Please design the fixed half of a hand-turned wrist on an arm prosthesis, 300 a year. Measure x along the wrist axis from the hand's face, negative toward the elbow.

The ring sits in a 43 mm socket bore that starts at x = −4.5, where the socket's skin is 47.4 mm across. Four M3 screws enter radially at x = −9.5, every 90°. A 1.5 mm O-ring must seal in the bore.

Inside it holds a plain bush, 26.56 mm outside and 9.5 mm long, with a 32 mm flange from x = −2 to −4. The turning collar's face is at −2. A stop pin of 1.5 mm on the collar reaches to −3.7 at 17.2 mm radius, and the ring carries its mate. A 32 mm bronze washer presses on the ring at x = −13.7 with 330 N. A plastic holder is screwed on at x = −15 with two M2 screws at 18.7 mm radius. Sweat and rain reach the joint.

Nearly every face is round about one axis, so it is turned from 6061-T6 and drilled in a jig. Bare 6061 pits in sweat, the faster against the bronze washer, which also wears it. So the ring is hard-anodised, 25 µm thick, with the threads and the pin's hole plugged. The layer closes the bush's bore by 0.025 mm, so that is turned to 26.525 mm first.

The body is turned to 42.6 mm, and once anodised has 0.375 mm of play in the socket. A 47.4 mm flange stops it on the socket's front edge, flush with the skin, and ends 0.3 mm short of the turning collar. The O-ring groove is turned 2 mm wide with a 40.7 mm floor, which with its layer squeezes the cord by 24 %. The four radial screws pass through the socket behind this seal, and water can creep in under their heads, so the heads are bedded in neutral silicone sealant, afresh whenever the screws have been out.

Once anodised, the bore is 26.5 mm and grips the bush by 0.06 mm. In front of it a 36.8 mm recess gives the stop pins their track, with 0.3 mm under the moving one. The ring's own pin stands midway between two radial screws, clear of their threads.

At the rear a 32.6 mm counterbore surrounds the washer. It bears on a ring of 253 mm², so 330 N makes 1.3 MPa.

CAD program (build123d, mm):

```python
"""Socket ring. Its z is the brief's x: the wrist axis, from the hand's face, negative toward the elbow.
Sizes are as turned, before hard anodising 25 µm thick."""

import math
from typing import NamedTuple
from build123d import *

class Bore(NamedTuple):
    """A hole from its mouth. kind: drill, ream, tap, sink or seat (flat floor). core: how deep the drill before it goes. lead: if not the usual pitch."""
    at: tuple
    along: tuple
    d: float
    depth: float
    kind: str = "drill"
    core: float = 0
    sink: float = 0
    lead: float = 0


def polar(radius, angle, centre=(0, 0)):
    return centre[0] + radius * math.cos(math.radians(angle)), centre[1] + radius * math.sin(math.radians(angle))


PZ = (0, 0, 1)
NZ = (0, 0, -1)
BOTH = (1, -1)
PITCH = {1.6: 0.35, 2: 0.4, 3: 0.5, 4: 0.7, 5.5: 0.5, 6: 0.5, 12: 0.75}
WRIST_D, COLLAR_T, RING_X, RING_END = 47.4, 2, (-4.5, -2.3), -15
RING_D = 42.6
RING_BORE = 26.525  # the anodising closes it to 26.5
RECESS_D = 36.8
WRIST_FLANGE_D = 32
FRICTION_X = -13.7
STOP_R = 17.2
STOP_PIN = 1.5
COLLAR_STOP, RING_STOP = (polar(side * STOP_R, 135) for side in BOTH)  # midway between two of the ring's radial screws
HOLDER_SCREWS = [polar(18.7, 45), polar(18.7, 225)]
RING_SEAL_X = -6.5
RING_GROOVE = (40.7, 2)
RING_SCREW_X = -9.5  # behind the seal, so the screws' heads are bedded in sealant
RING_SCREW_CLOCKS = (0, 90, 180, 270)


def facing(at, z, x=None):
    return Plane(origin=at, x_dir=x, z_dir=z).location


def half_section(points):
    """A turned piece's section (radius, z), to revolve about z."""
    return Face(Wire.make_polygon([(r, 0, z) for r, z in points]))


def lathed(points, *cuts):
    with BuildPart() as piece:
        revolve(half_section(points), Axis.Z)
        if cuts:
            add(list(cuts), mode=Mode.SUBTRACT)
    return piece.part


def bores(*holes):
    """What drills, reamers, taps and countersinks take out."""
    cuts = []
    for hole in holes:
        r, points = hole.d / 2, [(0, 0)]
        lead = round((hole.sink - hole.d) / 2, 3) if hole.sink else 0
        points += [(r + lead, 0), (r, lead)] if lead else [(r, 0)]
        points += [(r, hole.depth)]
        if hole.core:
            r -= PITCH[hole.d] / 2 if hole.kind == "tap" else 0.05 if hole.kind == "ream" else 0
            points += [(r, hole.depth), (r, hole.core), (0, hole.core + 0.6 * r)]
        else:
            points += [(0, hole.depth)]
        cuts.append(facing(hole.at, hole.along) * Solid.revolve(half_section(list(dict.fromkeys(points))), 360, Axis.Z))
    return cuts


def round_the_wrist(x, radius, clocks, d, depth):
    """Tapped radial holes at x along the wrist axis, the program's z. Clocks run from +y toward +x."""
    return [Bore((*polar(radius, 90 - clock), x), (*polar(-1, 90 - clock), 0), d, depth, "tap") for clock in clocks]


RING_HOLES = [Bore((*RING_STOP, -2 * COLLAR_T), NZ, STOP_PIN, 3.4, core=3.5),
              *(Bore((x, y, RING_END), PZ, 2, 4.8, "tap", 5.8) for x, y in HOLDER_SCREWS),
              *round_the_wrist(RING_SCREW_X, RING_D / 2, RING_SCREW_CLOCKS, 3, 8.3)]
SPRING_ROOM_R = WRIST_FLANGE_D / 2 + 0.3
SEAL_GROOVE = [(d / 2, RING_SEAL_X + side * RING_GROOVE[1] / 2) for side in (-1, 1) for d in (RING_GROOVE[0], RING_D)[::side]]
SOCKET_RING = [(SPRING_ROOM_R, RING_END), (RING_D / 2 - 0.6, RING_END), (RING_D / 2, RING_END + 0.6), *SEAL_GROOVE, (RING_D / 2, RING_X[0]), (WRIST_D / 2, RING_X[0]),
               (WRIST_D / 2, RING_X[1] - 0.4), (WRIST_D / 2 - 0.4, RING_X[1]), (RECESS_D / 2, RING_X[1]), (RECESS_D / 2, -2 * COLLAR_T),
               (RING_BORE / 2 + 0.5, -2 * COLLAR_T), (RING_BORE / 2, -2 * COLLAR_T - 0.5), (RING_BORE / 2, FRICTION_X), (SPRING_ROOM_R, FRICTION_X)]

result = lathed(SOCKET_RING, *bores(*RING_HOLES))
```
